Baskets in our steriliser stand on one another, and this piece is the rim that makes it possible. It sits for good on a round wall, 270 mm outside and 1 mm thick. A second basket with a flat 270 mm floor, 74 N when full, stands on it. Both lie loose in a 300 mm bore, so they can be up to 30 mm out of line. Bottles 101 mm wide pass through the opening. A handle of 5 mm wire pivots across the diameter, 5.5 mm below the rim's top face. Its bow reaches 113.5 mm from the pivot to the wire's centre. Folded to either side, it must lie level, so that the upper basket does not touch it. When the basket is lifted, the handle's ends pull up on the rim with 37 N each, over 6 mm wide notches in the wall. It works in steam at 134 °C. Quantity: 1200 a year.

A flat ring, 270 mm outside and 10 mm wide, is enough for stacking. With the baskets 30 mm out of line, the upper floor still rests on the ring on both sides of its own centre, so an evenly loaded basket cannot tip in. The 250 mm opening lets the bottles through.

The folded handle needs a rest on each side. Two tongues, 14 mm wide, grow from the ring's inner edge at right angles to the pivot and are bent down by 45 degrees. The bow settles on their slope with its wire level, and its top is then 5.5 - 2.5 = 3 mm below the ring's face, clear of the basket above. The sloping part is 12 mm long and the wire touches it at about 9, so a slightly bent handle still finds it.

Ring and tongues are one laser-cut piece of 1.5 mm 304 stainless with two bends. The ring also closes the wall's notches and so keeps the handle in.

CAD program (build123d, mm):

```python
"""Basket ledge. Top face on z = 0. The next basket stands on it wherever the bore lets it lie; the bail lies on one of two sloping tongues."""

from math import cos, radians, sin, tan
from build123d import *

BASKET_R = 135
BASKET_H = 185
WIRE_D = 5
BAIL_Z = 179.5
BAIL_R = 107
BAIL_OFFSET = 6.5
LEDGE_W, LEDGE_T, REST_W, REST_L, REST_ANGLE = 10, 1.5, 14, 12, 45

t, slope = LEDGE_T, radians(REST_ANGLE)
root = BAIL_R + BAIL_OFFSET + (2 * t + WIRE_D / 2 + (BASKET_H - 2 * t - BAIL_Z) * cos(slope)) / sin(slope)
with BuildPart() as ledge:
    with BuildSketch():
        Rectangle(REST_W, 2 * BASKET_R - LEDGE_W)
        Rectangle(REST_W, 2 * root, mode=Mode.SUBTRACT)
        add(Circle(BASKET_R, mode=Mode.PRIVATE) - Circle(BASKET_R - LEDGE_W, mode=Mode.PRIVATE))
    extrude(amount=-t)
    with BuildSketch(Plane.YZ):
        with Locations((-root, -2 * t)):
            Circle(2 * t)
            Circle(t, mode=Mode.SUBTRACT)
            Polygon((0, 0), (3 * t * tan(slope), 3 * t), (0, 3 * t), align=None, mode=Mode.INTERSECT)
            with Locations(Rot(0, 0, -REST_ANGLE) * Pos(0, t)):
                Rectangle(REST_L, t, align=Align.MIN)
        mirror(about=Plane.YZ)
    extrude(amount=REST_W / 2, both=True)

result = ledge.part
```
